- Joins two battery cells that sit end to end. Each cell gets its own lug before the cells meet; the lugs are then joined from outside.
- Four per battery, 600 a year.
- Datum: cell axis, on the cell's end face.
- Cell: 18.4 mm across; the plus button is 6.6 mm across and stands 1.2 mm above the can's rim. That rim is minus; a 0.25 mm insulating ring is stuck over it.
- Current: up to 29.9 A.
- The lugs add to the row's length, so thickness matters.
- Only the box's upper corner is free: side wall 9.9 mm from the axis, lid 9.5 mm above it. The lug points there, 42° above horizontal.
- Closed box; vibration from the rotors.

Once two cells are butted, their end faces can't be reached. Each lug is therefore a flat strip welded at the axis, with a tip 10.6 mm out, 1.4 mm beyond the can. The two tips are welded along their edge. At the plus end the strip crosses the can's minus rim, 1.2 - 0.25 = 0.95 mm above the insulating ring. The ring must be on before the lug is welded: without it, a bent strip shorts the cell.

Copper keeps a thin strip cool. At 7 x 0.2 mm, the 10.6 mm path has 0.0172 x 0.0106 / 1.4 = 0.13 mΩ and loses 0.12 W at 29.9 A. Two lugs add only 0.4 mm to the row.

Square tip corners would reach 10.2 mm sideways and 9.7 mm up, into the wall and lid. Rounding them to 1.5 mm brings that to 9.6 and 9.1 mm. The strip extends 4 mm past the axis for the weld. It is laser-cut from sheet and stays flat.

The model, in build123d:

```python
"""Cell lug. Welded to its cell while that is still alone; when the cells are butted, the tips of two lugs are welded along their edge."""

from build123d import *

STRIP_T = 0.2
STRIP_W = 7
STRIP_LAND = 4
LUG_REACH = 10.6


def strip(length):
    """A cell strip laid flat along x, from STRIP_LAND before the cell's axis."""
    with BuildSketch() as plan:
        with Locations((length / 2 - STRIP_LAND, 0)):
            RectangleRounded(length, STRIP_W, 1.5)
    return plan.sketch


with BuildPart() as lug:
    extrude(strip(STRIP_LAND + LUG_REACH), STRIP_T)

result = lug.part
```
